- The front member of the right side frame in a delivery robot's rack. It runs from the frame's upper rear corner down to the deck, and carries three trays at their sides.
- Datum: the centre of its upper end; x rearward, z up.
- There it meets a corner piece of 30 mm height and 20 mm width, with edges rounded to 2 mm.
- It stands flat on the deck at z -622, behind the deck's front edge at x -471. A level rail on the deck, 30 mm high, meets its rear face there.
- Tray brackets are screwed to the face toward the robot's middle, with M4 at (-213, -59), (-322.5, -242) and (-395.5, -443).
- The highest bracket brings up to 500 N down, when a guest leans on a front corner of the top tray.
- The front between the two frames must stay open for dishes.
- Needed: 300 a year.

One bent tube can pass all three bracket points and reach the deck without a joint. The corner piece sets the section at 30 x 20 mm; a 1.5 mm wall is enough. Taken as a beam between deck and rear post, the bow sees about 58 N m under the highest bracket, or some 50 MPa.

The centre line runs level for 96 mm, then turns through 48, 17 and 10 degrees at radii of 145, 600 and 1,800 mm. Together that is 75 degrees, and a straight leg at that slope goes down to the deck. The tightest radius is nearly five times the tube's depth.

The tube is bent a little long, and its foot is then cut level with the deck. Three 6 mm holes in the inner wall take rivet nuts, since 1.5 mm holds no useful M4 thread. They are drilled after bending, so their places don't depend on the bender.

The part in build123d (millimetres):

```python
"""Right bow."""

import math
from build123d import *

REAR = 254
SHELL_Z = 105
SHELL_H = 241
DECK_T = 2
DECK_Z = SHELL_Z + SHELL_H + DECK_T
TUBE_H, TUBE_W, TUBE_WALL, TUBE_R = 30, 20, 1.5, 2
FRAME_TOP, CORNER_R = 985, 38
CORNER_X = REAR - CORNER_R
BOW_TOP, BOW_ARCS = 96, [(145, 48), (600, 17), (1800, 10)]  # the level run, then radius and angle of each arc
BOW_SLOPE = sum(angle for _, angle in BOW_ARCS)
BOW_TRIM = 6
TRAY_Z = (534, 735, 918)
TRAY_FRONT_FIX = (-179.5, -106.5, 3)
FIX_DROP = 7
RIVET = {4: 6, 6: 9}


def sin(angle):
    return math.sin(math.radians(angle))


def cos(angle):
    return math.cos(math.radians(angle))


def circles(d, points, plane=Plane.XY):
    with BuildSketch(plane) as sketch:
        with Locations(*points):
            Circle(d / 2)
    return sketch.sketch


def tube(w, h, plane=Plane.XY):
    with BuildSketch(plane) as sketch:
        RectangleRounded(w, h, TUBE_R)
        RectangleRounded(w - 2 * TUBE_WALL, h - 2 * TUBE_WALL, TUBE_R - TUBE_WALL, mode=Mode.SUBTRACT)
    return sketch.sketch


BOW_FIXES = [(x, z - FIX_DROP) for x, z in zip(TRAY_FRONT_FIX, TRAY_Z)]
BOW_START = (CORNER_X, FRAME_TOP - TUBE_H / 2)


def bow_end():
    """Where the last arc of the bow's centre line ends, as x and z."""
    x, z, slope = BOW_START[0] - BOW_TOP, BOW_START[1], 0
    for radius, angle in BOW_ARCS:
        x, z, slope = x - radius * (sin(slope + angle) - sin(slope)), z - radius * (cos(slope) - cos(slope + angle)), slope + angle
    return x, z


BOW_LEG = (bow_end()[1] - DECK_Z) / sin(BOW_SLOPE)  # the straight run down to the deck


def make_left_bow():
    """Origin on the centre line, at the upper end."""
    with BuildPart() as bow:
        with BuildLine(Plane.XZ) as path:
            run = Line((0, 0), (-BOW_TOP, 0))
            for radius, angle in BOW_ARCS:
                run = JernArc(run @ 1, run % 1, radius, angle)
            Line(run @ 1, run @ 1 + (run % 1) * (BOW_LEG + BOW_TRIM))
        sweep(tube(TUBE_W, TUBE_H, Plane.YZ), path.line)
        split(bisect_by=Plane.XY.offset(DECK_Z - BOW_START[1]))
        holes = [(x - BOW_START[0], z - BOW_START[1]) for x, z in BOW_FIXES]
        extrude(circles(RIVET[4], holes, Plane.XZ.offset(-TUBE_W / 2)), TUBE_WALL, mode=Mode.SUBTRACT)
    return bow.part


with BuildPart() as bow:
    mirror(make_left_bow(), Plane.XZ)

result = bow.part
```
